Please design the base of a two-hole desk punch. It is the paper table, the lower cutting edge and the frame.

Datum: the point on the table midway between the pins, y to the rear, z square to the table. The table falls 7° to the rear; the datum is 9.2 mm above the flat tray floor that the base stands on.

- Pins: 5.52 mm, at x = ±35, wandering up to 0.025 mm sideways. Each pushes 700 N.
- Two brackets: floors 13.8 mm wide, centred at x = ±35, undersides at z = 2.5, reaching back to y = 44.7. Each has a 2.5 mm peg at y = 39.7 and pulls up 600 N at y = -9.8. A tab under each floor, 4 mm wide, comes down to z = 0.6 between y = 11.5 and 13.
- Paper: slides in from the front across the full width. Stop its edge at y = 11.5, up to z = 1.5. Mark the middle.
- Room: 95 mm wide, 28 ahead of the datum, 69 behind. The tray's rim takes 1.7 mm of that all round the skirt.

Chips collect underneath. 500,000 a year.

One pressed shell can be table, die and frame, with the chip room inside it. I take 2 mm S355 strip, blanked, drawn, restruck, trimmed and pierced, then painted.

The brackets can only be held behind the paper, so two pads rise 2.5 mm there, with flat tops starting about 5 mm behind the stop line. Their 45° flanks and rounded crests and feet let the sheet form without tearing. The outer edge has a 4 mm radius, twice the thickness, for the same reason.

The die holes are 5.6 mm. That leaves 0.04 mm a side for a pin that wanders 0.025. They are pierced undersize and reamed after the brackets are welded on, so that die and guides line up. Only then is the frame painted, with plugs through guides and die: a coat of more than 0.015 mm in the die holes would let the pins rub. Peg holes are 2.6 mm.

Two half domes, sheared up 1.5 mm between the brackets, give the paper a flat face to stop against. A raised triangle, 0.4 mm high, marks the middle.

The shell measures 91.5 x 93.5 mm.

The part in FreeCAD (millimetres):

```python
"""Base.

z = 0 is the desk, with z upright, and y = 0 is at the lever's hinge. The brief's datum is at (0, 8.3, 10.6);
places on the table are measured from a point 9.8 mm ahead of it.
"""

import FreeCAD as App
import Part
from FreeCAD import Vector
from math import cos, degrees, pi, radians, tan

SPACING = 70  # the 2 3/4 in filing pitch; ISO 838 sets its holes 80 apart
DIE_D = 5.6
PIN_Y = 9.8  # from the lever's hinge back to the pins
MARGIN = 11.5  # hole centre to the paper's edge, 12 +-1 in ISO 838
STOP_Y = PIN_Y + MARGIN
PAPER_SLOT = 2.5  # takes 22 sheets
TABLE_SLOPE = 7
PIVOT_Z = 23.2  # above the desk
PIVOT_H = 11.5  # above the table
UP = Vector(0, 0, 1)
PIVOT = App.Placement(Vector(0, 0, PIVOT_Z), App.Rotation(Vector(1, 0, 0), -TABLE_SLOPE))
TABLE = PIVOT * App.Placement(Vector(0, 0, -PIVOT_H), App.Rotation())
SIDES = (-1, 1)
HOLES = [(s * SPACING / 2, PIN_Y) for s in SIDES]
PEG_Y = 49.5
PEG_D = 2.5
PEG_PLAY = 0.1
REACH = 120  # beyond any piece
BASE_T = 2  # it is the die and the frame's lower jaw
BASE_W, BASE_FRONT, BASE_REAR = 91.5, -18, 75.5
BASE_FRONT_R, BASE_REAR_R, BASE_EDGE_R = 9, 21, 2 * BASE_T
APRON_BLEND = 30  # into the table from the apron, which is level so that the blank lies on it
TAIL_Y, TAIL_FALL, TAIL_BLEND = 44, 3.5, 100
PAD_X, PAD_Y = 29, 25  # where a pad's flat top begins
PAD_W, PAD_L, PAD_R, PAD_FLANK, PAD_CREST_R, PAD_FOOT_R = 30, 60, 3, 45, 4, 2
MARK_TIP, MARK_L, MARK_W, MARK_H, MARK_R, MARK_FLANK = 19, 17, 21, 0.4, 1.2, 29  # centre triangle
TICK_X, TICK_L, TICK_W, TICK_DEPTH = 16, 14, 0.6, 0.2  # on the holes' centre line
STOP_X, STOP_R, STOP_H = 21.5, 2.8, 1.5  # half domes, sheared up from the table, stop the lower sheets
TRAY_T = 1.4


def on_table(shape, height):
    """A shape set on a plane parallel to the table, at a height above it."""
    shape.Placement = TABLE * App.Placement(UP * height, App.Rotation()) * shape.Placement
    return shape


def outline(corners, inset, normal=UP):
    """The corners of a polygon, anticlockwise about its normal, shrunk all round by inset."""
    moved = []
    for before, corner, after in zip(corners[-1:] + corners[:-1], corners, corners[1:] + corners[:1]):
        a = normal.cross(corner - before).normalize()
        b = normal.cross(after - corner).normalize()
        moved.append(corner + (a + b) * (inset / (1 + a.dot(b))))
    return moved


def blend(before, corner, after, radius):
    """The start, middle and end of the arc that rounds a corner."""
    back = (before - corner).normalize()
    ahead = (after - corner).normalize()
    half = (pi - back.getAngle(ahead)) / 2
    setback = radius * tan(half)
    middle = (back + ahead).normalize() * (radius / cos(half) - radius)
    return corner + back * setback, corner + middle, corner + ahead * setback


def tapered(centres, radius, slope, height):
    """A block with corners rounded about centres, by radius at its foot, and sides that rise at a slope."""
    run = height / tan(radians(slope))
    rise = min(height, radius * tan(radians(slope)))
    pieces = [Part.Face(Part.makePolygon(centres + centres[:1])).extrude(UP * rise)]
    for start, end, after in zip(centres, centres[1:] + centres[:1], centres[2:] + centres[:2]):
        along = end - start
        out = along.cross(UP).normalize()
        points = [start, start + out * radius]
        if run < radius:
            points.append(start + out * (radius - run) + UP * rise)
        points += [start + UP * rise, start]
        section = Part.Face(Part.makePolygon(points))
        pieces.append(section.extrude(along))
        pieces.append(section.translated(along).revolve(end, UP, degrees(along.getAngle(after - end))))
    if run > radius:  # the rounding ends below the top, and the corners are sharp from there
        lower = [p + UP * rise for p in centres]
        upper = [p + UP * height for p in outline(centres, run - radius)]
        rims = [Part.makePolygon(rim + rim[:1]) for rim in (lower, upper)]
        pieces.append(Part.makeLoft(rims, True, True))
    return pieces[0].multiFuse(pieces[1:]).removeSplitter()


def footprint(grow):
    """A block with the base's outline in plan, grown all round."""
    block = Part.makeBox(
        BASE_W + 2 * grow,
        BASE_REAR - BASE_FRONT + 2 * grow,
        REACH,
        Vector(-BASE_W / 2 - grow, BASE_FRONT - grow, -10),
    )
    for y, radius in ((BASE_FRONT - grow, BASE_FRONT_R + grow), (BASE_REAR + grow, BASE_REAR_R + grow)):
        edges = [e for e in block.Edges if e.BoundBox.ZLength > 1 and abs(e.CenterOfMass.y - y) < 0.01]
        block = block.makeFillet(radius, edges)
    return block


def shared_edges(these, those):
    """The edges where two sets of faces meet."""
    others = [edge for face in those for edge in face.Edges]
    return [edge for face in these for edge in face.Edges if any(edge.isSame(other) for other in others)]


def normal_of(face):
    """The normal in the middle of a face."""
    u0, u1, v0, v1 = face.ParameterRange
    return face.normalAt((u0 + u1) / 2, (v0 + v1) / 2)


def tilt(face):
    """The angle between a face and the table."""
    return degrees(normal_of(face).getAngle(TABLE.Rotation.multVec(UP)))


def flanks(form):
    """The sloping sides of the pads."""
    return [f for f in form.Faces if abs(tilt(f) - PAD_FLANK) < 0.1]


def base_form(inset):
    """The solid under the base's outer face (inset 0) or under its inner face (inset BASE_T)."""
    crease = TABLE.Base
    tail = TABLE.multVec(Vector(0, TAIL_Y, 0))

    # Apron, table and tail
    corners = [
        (-REACH, -REACH),
        (REACH, -REACH),
        (REACH, tail.z - (REACH - tail.y) * tan(radians(TAIL_FALL))),
        (tail.y, tail.z),
        (crease.y, crease.z),
        (-REACH, crease.z),
    ]
    corners = outline([Vector(-REACH, y, z) for y, z in corners], inset, Vector(1, 0, 0))
    tail_arc = blend(corners[2], corners[3], corners[4], TAIL_BLEND + inset)
    apron_arc = blend(corners[3], corners[4], corners[5], APRON_BLEND - inset)
    profile = Part.Wire(
        Part.makePolygon([apron_arc[2], corners[5], corners[0], corners[1], corners[2], tail_arc[0]]).Edges
        + [
            Part.Arc(*tail_arc).toShape(),
            Part.makeLine(tail_arc[2], apron_arc[0]),
            Part.Arc(*apron_arc).toShape(),
        ]
    )
    form = Part.Face(profile).extrude(Vector(2 * REACH, 0, 0))

    # Pads for the brackets, which run out at the sides and the tail
    shrink = inset * tan(radians(PAD_FLANK / 2))
    pad_h = PAPER_SLOT + 1
    pad_foot = PAD_R - shrink + pad_h / tan(radians(PAD_FLANK))
    y0, y1 = PAD_Y + PAD_R, PAD_Y + PAD_L - PAD_R
    pads = []
    for s in SIDES:
        x0, x1 = sorted((s * (PAD_X + PAD_R), s * (PAD_X + PAD_W - PAD_R)))
        centres = [Vector(x0, y0, 0), Vector(x1, y0, 0), Vector(x1, y1, 0), Vector(x0, y1, 0)]
        pads.append(on_table(tapered(centres, pad_foot, PAD_FLANK, pad_h), PAPER_SLOT - inset - pad_h))
    form = form.multiFuse(pads).removeSplitter()
    form = form.common(footprint(-inset)).removeSplitter()

    tops = [f for f in form.Faces if tilt(f) < 0.1 and abs(f.CenterOfMass.x) > 1]
    form = form.makeFillet(PAD_CREST_R - inset, shared_edges(flanks(form), tops)).removeSplitter()
    middle = [f for f in form.Faces if abs(f.CenterOfMass.x) < 1 and normal_of(f).z > 0.9]
    form = form.makeFillet(PAD_FOOT_R + inset, shared_edges(flanks(form), middle)).removeSplitter()
    skirt = [f for f in form.Faces if abs(normal_of(f).z) < 0.01]
    upper = [f for f in form.Faces if normal_of(f).z > 0.5]
    form = form.makeFillet(BASE_EDGE_R - inset, shared_edges(skirt, upper)).removeSplitter()

    # Centre triangle and paper stops
    triangle = [
        Vector(0, MARK_TIP, 0),
        Vector(MARK_W / 2, MARK_TIP + MARK_L, 0),
        Vector(-MARK_W / 2, MARK_TIP + MARK_L, 0),
    ]
    mark_foot = MARK_R - inset * tan(radians(MARK_FLANK / 2))
    mark = on_table(tapered(outline(triangle, MARK_R), mark_foot, MARK_FLANK, MARK_H), -inset)
    dome = (STOP_R**2 + STOP_H**2) / (2 * STOP_H)
    stops = [
        on_table(Part.makeSphere(dome, Vector(s * STOP_X, STOP_Y, 0), UP, 0, 90, 180), STOP_H - dome - inset)
        for s in SIDES
    ]
    form = form.fuse(mark).removeSplitter()
    form = form.multiFuse(stops).removeSplitter()

    if not inset:  # the ticks are coined in the outer face only
        r = TICK_W / 2
        for s in SIDES:
            x = s * (TICK_X + TICK_L / 2)
            left, right = x - TICK_L / 2, x + TICK_L / 2
            a, b = Vector(left + r, PIN_Y - r, 0), Vector(right - r, PIN_Y - r, 0)
            c, d = Vector(right - r, PIN_Y + r, 0), Vector(left + r, PIN_Y + r, 0)
            slot = Part.Wire(
                [
                    Part.makeLine(a, b),
                    Part.Arc(b, Vector(right, PIN_Y, 0), c).toShape(),
                    Part.makeLine(c, d),
                    Part.Arc(d, Vector(left, PIN_Y, 0), a).toShape(),
                ]
            )
            form = form.cut(on_table(Part.Face(slot).extrude(UP * -TICK_DEPTH), 0))
    return form


above_tray = Part.makeBox(2 * REACH, 2 * REACH, REACH, Vector(-REACH, -REACH, TRAY_T))
base = base_form(0).cut(base_form(BASE_T)).common(above_tray)

# die holes, and holes for the pegs
die_holes = [
    on_table(Part.makeCylinder(DIE_D / 2, PAPER_SLOT + BASE_T, Vector(x, y, 0)), -BASE_T) for x, y in HOLES
]
peg_holes = [
    on_table(Part.makeCylinder((PEG_D + PEG_PLAY) / 2, PAPER_SLOT + BASE_T, Vector(x, PEG_Y, 0)), -BASE_T)
    for x, _ in HOLES
]

result = base.cut(die_holes + peg_holes).removeSplitter()
Part.show(result)
```
